After a fuse link has been filled with sand through a hole in its end plate, the hole must be shut for good. Datum: the plate's outer face, at the hole's centre.

- The hole is 6.3 mm across, reamed, in aluminium 2 thick.
- Behind the plate lies a paper seal with an opening 7.5 across, and then loose sand with grains of 0.2 to 0.5.
- Only the outside can be reached, and the sand must not be heated or wetted.
- Pressure from an arc inside pushes outward on the closure, once, for some milliseconds.
- Room: 3.5 outside the plate and 10 behind it.
- Indoor air; it stays visible for the link's life.
- 200,000 a year.

Access from one side only, and pressure from within, call for a closure that grows larger behind the plate. A thin cup does that: it is pressed in closed end first, and a punch inside it then swells the buried part.

Brass C260 draws deeply. A 0.4 mm disc is drawn, annealed, redrawn, trimmed and nickel-plated. The inner bottom radius is 0.8 mm, two thicknesses, to suit the draw.

The cup is 6.4 mm across, so it presses into the hole with 0.1 mm of interference and keeps the sand in at once. It is 5.3 mm long, with its rim flush with the plate's outer face. That leaves 3.3 mm behind the plate, which is swelled into a cone about 7 mm across near the closed end. The cone cannot come back through the 6.3 mm hole without being crushed, and it still clears the seal's 7.5 mm opening. How much pressure it holds must be tested.

The model, in CadQuery:

```python
"""Fill plug. Pressed in as a straight cup by a split punch, whose shoulder stops on the plate; the punch then swells it behind the plate, as drawn here.

Z = 0 is the outside of the closed end, and +Z points out of the link. The datum, on the plate's outer face, is at Z = PLUG_L.
"""

import cadquery as cq

PLATE_T = 2
FILL_D = 6.3
PLUG_T, PLUG_L, PLUG_R = 0.4, 5.3, 0.8
PLUG_TIGHT, PLUG_SWELL = 0.1, 0.45
PLUG_D = FILL_D + PLUG_TIGHT


def plug_form(wall, swell=0):
    """The cup's inside, or with no wall its outside."""
    r = PLUG_D / 2 - wall
    waist = [(r, PLUG_L - PLATE_T)] if swell else []
    return (
        cq.Workplane("XZ")
        .polyline([(0, wall), (r + swell, wall), *waist, (r, PLUG_L), (0, PLUG_L)])
        .close()
        .revolve(360, (0, 0, 0), (0, 1, 0))
        .faces("<Z")
        .edges()
        .fillet(PLUG_R + PLUG_T - wall)
    )


swell = PLUG_SWELL

result = plug_form(0, swell).cut(plug_form(PLUG_T, swell))
```
